In a robotic mower the blade motor's cup rises and sinks 40 mm as a threaded sleeve is turned by hand. This part guides both.

Datum: the cutter axis; z above ground, y to the tail; mm.

- Tub: four bosses end at z = 113.9, radius 69, at 45 degrees, with 3.1 pilots. A rubber flange, radius 63.5, must be pressed down at z = 113.9.
- Cup: thread crest radius 41.5, flats at x = ±38.4. It must slide but not turn.
- Sleeve: turns on z = 146; flange radius 54, 3 thick. Its tab, 6 wide, reaches radius 58 and points to -y at mid-travel. Stop it at ±150 degrees, and keep it from lifting under 55 N.
- Spring plunger: body 8, collar 8.5 × 1.1, pointing up at y = -50; collar top at z = 145.7.
- The motor's 4.5 lead leaves toward +y at z = 140.
- Hand torque at the stops: 3 N m.
- 30,000 a year.

Guiding, stopping and indexing all refer to one axis, so I put them in one moulding of glass-filled polypropylene.

A 3 mm flange presses the rubber down and has four screw ears. From it rises a tube 32 mm long, with a bore that follows the cup's thread crest and flats with 0.3 mm play at the top. The flats keep the cup from turning. The tube's upper edge carries the sleeve, and a slot in it lets the lead out.

At the stops, 3 N m is 53 N on the tab, about 31 mm above the flange. A plain post of 7 × 2.6 mm would see some 200 MPa and break. Each stop therefore has a 14 mm deep buttress behind it, which brings this to about 23 MPa, and a rib that ties it to the tube.

Three bosses at radius 62.5 take screws with 25 mm washers. These overlap the sleeve's flange by 4 mm and leave 0.4 mm of play. The bosses clear the passing tab by 0.6 mm. A fourth boss holds the plunger, whose collar rests on it.

The model, in build123d:

```python
"""Cup guide."""

import math
from build123d import *

HEAVY_WALL = 3  # flanges of the guide and the sleeve
DRAFT = 1
CORE_DRAFT = 0.6
BOSS_D, PILOT_D, CLEAR_D = 8.4, 3.1, 4.4  # for ST3.9 screws
WELL_R, WELL_Z, GUIDE_SCREW_R = 59, 112, 69
CUT_HEIGHTS = (20, 60)
CUT_STEP = 5
CUT_MID = sum(CUT_HEIGHTS) / 2
LEAD = 48
THREAD_DEPTH = 2.5
CUP_R = 39
CUP_FLAT = 38.4
SLOT_W = 9
SLIDE_PLAY = 0.3
BELLOWS_GAP = 1.9
GUIDE_Z = WELL_Z + BELLOWS_GAP
SLEEVE_Z = 146
SLEEVE_FLANGE_R, DETENT_R, STOP_TAB, STOP_W = 54, 50, (58, 6), 7
KEEPER_R = 62.5
KEEPER_ANGLES = (55, 125, 270)
KEEPER_PLAY = 0.4
PLUNGER_SIZE = (8, 9)
PLUNGER_COLLAR = (8.5, 1.1)


def lean(height, draft=DRAFT):
    return abs(height) * math.tan(math.radians(draft))


def oblong(w, l, r, x=0, y=0):
    return [(x + w / 2, y - l / 2, r), (x + w / 2, y + l / 2, r), (x - w / 2, y + l / 2, r), (x - w / 2, y - l / 2, r)]


def outline(corners, grow=0.0):
    """The wire round a plan whose corners run anticlockwise, offset outward by grow."""
    points, arcs = [Vector(c[0], c[1]) for c in corners], []
    for k, (p, corner) in enumerate(zip(points, corners)):
        a, b = (p - points[k - 1]).normalized(), (points[(k + 1) % len(points)] - p).normalized()
        turn = math.atan2(a.cross(b).Z, a.dot(b))
        out = (a + b).cross(Vector(0, 0, 1)).normalized()
        p += out * (grow / math.cos(turn / 2))
        r = max(corner[2] + math.copysign(1, turn) * grow, 0.4) if corner[2:] and corner[2] else 0
        back, bulge = r * math.tan(abs(turn) / 2), math.copysign(r / math.cos(turn / 2) - r, turn)
        arcs.append((p - a * back, p - out * bulge, p + b * back) if r else (p,))
    edges = []
    for arc, following in zip(arcs, arcs[1:] + arcs[:1]):
        edges += [Edge.make_three_point_arc(*arc)] if arc[1:] else []
        edges.append(Edge.make_line(arc[-1], following[0]))
    return Wire(edges)


def slab(corners, z0, z1, grow=0.0, draft=DRAFT, on=Plane.XY):
    """A plan drawn at z0 that narrows by its draft toward z1."""
    return Solid.make_loft([on.offset(z) * outline(corners, g) for z, g in ((z0, grow), (z1, grow - math.copysign(lean(z1 - z0, draft), draft)))], ruled=True)


def pin(d, z0, z1, draft=CORE_DRAFT, at=(0, 0)):
    """A boss or core pin of diameter d at z0 that narrows by its draft toward z1."""
    base = Plane((*at[:2], z0), x_dir=(1, 0, 0), z_dir=(0, 0, z1 - z0))
    return Solid.make_cone(d / 2, d / 2 - math.copysign(lean(z1 - z0, draft), draft), abs(z1 - z0), base) if draft else Solid.make_cylinder(d / 2, abs(z1 - z0), base)


def rod(d, z0, z1, at=(0, 0)):
    return pin(d, z0, z1, 0, at)


def polar(r, angle):
    return r * math.cos(math.radians(angle)), r * math.sin(math.radians(angle))


def ring_of(r, count, start=0):
    return [polar(r, start + 360 * k / count) for k in range(count)]


def guide_screws():
    return ring_of(GUIDE_SCREW_R, 4, 45)


def cut_angles():
    """The sleeve's angle from mid-travel, for each cutting height."""
    return [(CUT_MID - h) * 360 / LEAD for h in range(CUT_HEIGHTS[0], CUT_HEIGHTS[1] + 1, CUT_STEP)]


def flats(across, z0, z1, draft=0):
    """The two flats that key the cup and clear its mould's parting; each is drafted toward +x and -x."""
    edge = across - lean(70)
    return slab([(0, -across), (70, -edge), (70, edge), (0, across), (-70, edge), (-70, -edge)], z0, z1, 0, draft)


def guide_bore(grow, z0, z1, draft):
    return pin(2 * (CUP_R + THREAD_DEPTH + SLIDE_PLAY + grow), z0, z1, draft) & Rot(0, 0, 90) * flats(CUP_FLAT + SLIDE_PLAY + grow, z0, z1, draft)


PLUNGER_SEAT_Z = SLEEVE_Z - SLIDE_PLAY - PLUNGER_COLLAR[1]
KEEPER_Z, KEEPERS = SLEEVE_Z + HEAVY_WALL + KEEPER_PLAY, [polar(KEEPER_R, angle) for angle in KEEPER_ANGLES]

flange, tab_w, end, stop_r = GUIDE_Z + HEAVY_WALL, STOP_TAB[1], max(cut_angles()), SLEEVE_FLANGE_R + 1 + STOP_W / 2
with BuildPart() as guide:
    add([pin(2 * (WELL_R + 5), GUIDE_Z, flange), guide_bore(HEAVY_WALL + 0.5, GUIDE_Z, SLEEVE_Z, CORE_DRAFT)])
    with PolarLocations(0, 4, 45):
        add(slab(oblong(22, 12, 5.5, GUIDE_SCREW_R - 5), GUIDE_Z, flange))
        add(slab(oblong(12, 2.4, 0, CUP_R + 10), flange - 1, SLEEVE_Z, 0, CORE_DRAFT))
    for side in (1, -1):  # buttressed stops for the sleeve's tab
        with Locations(Rot(0, 0, side * end - 90)):
            add(slab(oblong(STOP_W, 2.6, 0, stop_r, side * (tab_w / 2 + 1.35)), SLEEVE_Z + HEAVY_WALL, flange - 1, 0, -CORE_DRAFT))
            add(slab(oblong(14, 2, 0, CUP_R + 11, side * (tab_w / 2 + 1.35)), SLEEVE_Z - 1, flange - 1, 0, -CORE_DRAFT))
            add(slab(oblong(2.2, 14, 0, stop_r, side * (tab_w / 2 + 8)), SLEEVE_Z + HEAVY_WALL, flange - 1, 0, -CORE_DRAFT))
    with Locations(*KEEPERS):
        add([pin(BOSS_D + 2, GUIDE_Z, flange), pin(BOSS_D - 0.8, KEEPER_Z, flange - 1, -CORE_DRAFT)])
        add(pin(PILOT_D, KEEPER_Z, flange), mode=Mode.SUBTRACT)
    add(pin(PLUNGER_SIZE[0] + 5, flange - 1, PLUNGER_SEAT_Z, at=(0, -DETENT_R)))
    holes = [guide_bore(0, SLEEVE_Z, GUIDE_Z, -CORE_DRAFT), pin(PLUNGER_SIZE[0] + 0.03, PLUNGER_SEAT_Z, flange, at=(0, -DETENT_R)), slab(oblong(SLOT_W, 14, 0, 0, CUP_R + 4), SLEEVE_Z - 10, SLEEVE_Z, 0, -DRAFT)]
    add(holes + [rod(CLEAR_D, GUIDE_Z, flange, at) for at in guide_screws()], mode=Mode.SUBTRACT)

result = guide.part
```
